- This rod interlocks a cell's earthing shaft with its breaker truck. With the truck in service, the shaft can't turn. With the cable earthed, the truck can't come in, and its push must not turn the shaft.
- Datum: the shaft's axis; the floor is 191 below.
- Shaft lever: 135 to a 10 mm pin, free for 9.3 past the lever's face. It swings from 45° behind straight down (open) to 45° ahead (earthed).
- Guide slots 9 wide, 114.5 to 145.5 below: in a plate 140 to 146 ahead, where the slot is open toward the lever, and in a partition 420 to 423 ahead.
- Truck's flat rear face: 460 ahead in service, 660 in test, 85 to 165 below.
- Sensor plunger, 8 across, 125 behind, pointing down: held at 73 below when open, 77 when free.
- Load: 250 N on the racking crank gives 5 kN.
- 300 a year.

One flat plate can block both movements, because the lever drives it 135 x √2 = 191 forward. In service its tip is 3 from the truck, so the shaft is stopped almost at once. Earthed, the tip waits 12 behind the truck's test position.

- **Slot:** the pin dips 40 in mid-swing while the rod runs level, so the slot slants. At 45° it lies square to the earthed lever, and the truck's push passes through the shaft's axis without turning it.
- **Head:** it drops 7 below the bar, which leaves 11 under the slot instead of 4. Its top holds the plunger up, and a slope at the rear lifts the plunger again as the rod returns.
- **Bar:** 30 x 8 fits the guides; 5,000 / 240 + 5,000 x 13 / 1,200 = 75 N/mm², as the push runs 13 off centre. Earthed, 225 stands free; buckling must be tested.

Laser-cut in one go from 8 mm S235, zinc plated.

CAD program (OpenSCAD, mm):

```openscad
// Stop rod, with the shaft open. x = 0 is the pin, 95.5 behind the shaft's axis, and x runs back.
// y = 0 is the underside of the 4 mm floor, 195 below the axis.
// TRUCK_Y, EARTH_AT and STOP_PIN count their lengths from the cell's front instead.

$fn = 96;

TRUCK_Y = [335, 860];
PIN_HOLE = 10.2;
LUG_T = 8;
EARTH_AT = [1320, 195];
STOP_ARM = 135;
STOP_ROD_Z = [50, 80];
STOP_HEAD = [[-22, 58], [43, 122]];  // the rod's head: from its pin, and up from y = 0
STOP_CAM_AT = 30;  // where it presses the sensor
STOP_PIN = [EARTH_AT[0] + STOP_ARM * sin(45), EARTH_AT[1] - STOP_ARM * cos(45)];

tip = TRUCK_Y[1] + 3 - round(STOP_PIN[0]);
dip = STOP_PIN[1] - EARTH_AT[1] + STOP_ARM + 1;
low = STOP_ROD_Z[0];
high = STOP_ROD_Z[1];
front = STOP_HEAD[0][0];
back = STOP_HEAD[0][1];
foot = STOP_HEAD[1][0];
top = STOP_HEAD[1][1];

function unit(v) = v / norm(v);

// The arc that rounds corner p, between its neighbours a and b.
function corner_arc(a, p, b, r) =
    let (
        u = unit(a - p),
        w = unit(b - p),
        half = acos(u * w) / 2,
        side = u[1] * w[0] - u[0] * w[1] > 0 ? 1 : -1,  // 1 at outer corners, -1 at inner ones
        inward = side * [u[1], -u[0]],
        centre = p + u * r / tan(half) + inward * r,
        start = atan2(-inward[1], -inward[0]),
        turn = 180 - 2 * half,
        steps = max(2, ceil($fn * turn / 360))
    )
    [for (i = [0 : steps])
        let (angle = start + side * turn * i / steps)
        centre + r * [cos(angle), sin(angle)]];

// An outline of corners [u, v, radius], counterclockwise.
module outline(corners) {
    n = len(corners);
    polygon([
        for (i = [0 : n - 1])
            let (
                a = corners[(i + n - 1) % n],
                p = corners[i],
                b = corners[(i + 1) % n]
            )
            each corner_arc([a[0], a[1]], [p[0], p[1]], [b[0], b[1]], p[2])
    ]);
}

module slot(wide, start, end) {
    hull()
        for (at = [start, end])
            translate(at) circle(d = wide);
}

linear_extrude(LUG_T)
    difference() {
        outline([
            [tip, low, 2],
            [0, low, 10],
            [STOP_CAM_AT, foot, 10],
            [back, foot, 5],
            [back, top - 6, 2],
            [STOP_CAM_AT + 10, top, 10],
            [front, top, 5],
            [front, high, 5],
            [tip, high, 2]
        ]);
        slot(PIN_HOLE, [-1, STOP_PIN[1] + 1], [dip, STOP_PIN[1] - dip]);
    }
```
